A hinged brush head rests on a fixed stop through an adjustable M6 screw. This part carries the screw and ends the head's swing both ways. Distances are rearward and up from the middle of the beam's rear face.

- Beam: 40 mm high, M5 fixings at heights ±10.
- Hinge axis: 54 rearward, 4 up.
- Stop: a nose 12 mm wide on the head's centre plane, beginning 16 rearward. Its flat top is at -2 as far as 25 rearward; its level underside is at -10.
- The upright screw stands 20 rearward and lands on the nose.
- The head must swing up 18 degrees and down 7 degrees from this position, then stop firmly.
- Loads: 1200 N up the screw, 600 N at the upper end of travel.
- The glass being cleaned is 68 below. Wet and gritty.
- 200 a year.

One piece can do all three jobs if it is a fork around the stop's nose. It is cut from 6061-T6 T section: the flange becomes a foot 70 mm wide and 8.5 mm thick with four M5 holes, and the 12 mm web is milled to two jaws.

The upper jaw is 17.3 mm deep and tapped M6 right through, which gives the screw a long thread. At its root, 1200 N × 11.5 mm gives 23 MPa. Its underside sits 4.7 mm above the nose and lands after 7 degrees down.

The lower jaw lands under the nose after 18 degrees up. Its top slopes by the same 18 degrees, so it meets the level underside flat instead of on an edge. Contact is about 25 mm from the beam, and 600 N gives about 45 MPa at the 10.5 mm deep root. The mouth's corners have a 6.5 mm radius. The foot reaches 36 mm below the beam's middle to back up this jaw.

The part in FreeCAD (millimetres):

```python
"""Tongue. Its origin is the middle of the beam's rear face: x rearward, y up, z to the left.

Constants ending in _X and _Z are places on the machine, x forward and z up from the glass.
UP, AHEAD and LEFT are named for the machine too; on this part they are simply z, x and y.
"""

import math
import FreeCAD as App
import Part
from FreeCAD import Vector

SIDES = (-1, 1)  # right, left
UP = Vector(0, 0, 1)
AHEAD = Vector(1, 0, 0)
LEFT = Vector(0, 1, 0)
CLEAR = {3: 3.4, 4: 4.5, 5: 5.5, 6: 6.6}
MOUNT_PITCH = 50
BEAM_W = 20
BEAM_H = 40
BEAM_X = 426
BEAM_Z = 68
BEAM_REAR = BEAM_X - BEAM_W / 2
BEAM_ROWS = [BEAM_Z + k * BEAM_H / 4 for k in SIDES]
TEE_W = 70
TEE_BASE = 8.5
TEE_WEB = 12
TEE_L = 40
PIVOT_X = 362
PIVOT_Z = 72
ARM_Z = 78
DEPTH_X = 396
TONGUE_Z = 70.7
JAW_Z = 32  # the tongue is a fork, and the stop ends the head's travel both ways
HEAD_RANGE = [-18, 7]  # degrees: up until the lower jaw lands, down until the upper one does


def way(angle):
    return math.cos(math.radians(angle)), math.sin(math.radians(angle))


LUG_EYE = (BEAM_REAR - PIVOT_X, PIVOT_Z - BEAM_Z)
BEAM_BOLTS = [(z - BEAM_Z, k * MOUNT_PITCH / 2) for z in BEAM_ROWS for k in SIDES]
TONGUE_HOLE = BEAM_REAR - DEPTH_X
JAW_LOW, JAW_TIP = JAW_Z - BEAM_Z, TONGUE_HOLE + 8


def jaw_top(x):
    """The lower jaw's top face, which lies flat under the stop when the head is lifted."""
    c, s = way(HEAD_RANGE[0])
    return x, LUG_EYE[1] + (ARM_Z - TEE_L / 2 - PIVOT_Z + s * (LUG_EYE[0] - x)) / c


def web_plate(*points):
    """The outline through the points, as thick as the web and centred on it."""
    corners = [Vector(x, y, -TEE_WEB / 2) for x, y in points]
    return Part.Face(Part.makePolygon(corners + corners[:1])).extrude(UP * TEE_WEB)


def tongue_blank():
    return web_plate((0, JAW_LOW), (JAW_TIP, JAW_LOW), (JAW_TIP, TEE_L / 2), (0, TEE_L / 2))


def tongue_mouth():
    under, out = TONGUE_Z - BEAM_Z, JAW_TIP + 8
    mouth = web_plate(jaw_top(TEE_BASE), jaw_top(out), (out, under), (TEE_BASE, under))
    corners = [e for e in mouth.Edges if abs(e.CenterOfMass.z) < 0.01]
    return mouth.makeFillet(6.5, corners)


def make_bracket(web, bolts, d, low):
    base = Part.makeBox(TEE_BASE, TEE_L / 2 - low, TEE_W, Vector(0, low, -TEE_W / 2))
    bracket = base.fuse(web).removeSplitter()
    holes = [Part.makeCylinder(CLEAR[d] / 2, TEE_BASE + 2, Vector(-1, y, z), AHEAD) for y, z in bolts]
    return bracket.cut(holes)


tongue = make_bracket(tongue_blank().cut(tongue_mouth()), BEAM_BOLTS, 5, low=JAW_LOW)
tongue = tongue.cut(Part.makeCylinder(3, TEE_L / 2, Vector(TONGUE_HOLE, TEE_L / 2, 0), -LEFT))

result = tongue.removeSplitter()
Part.show(result)
```
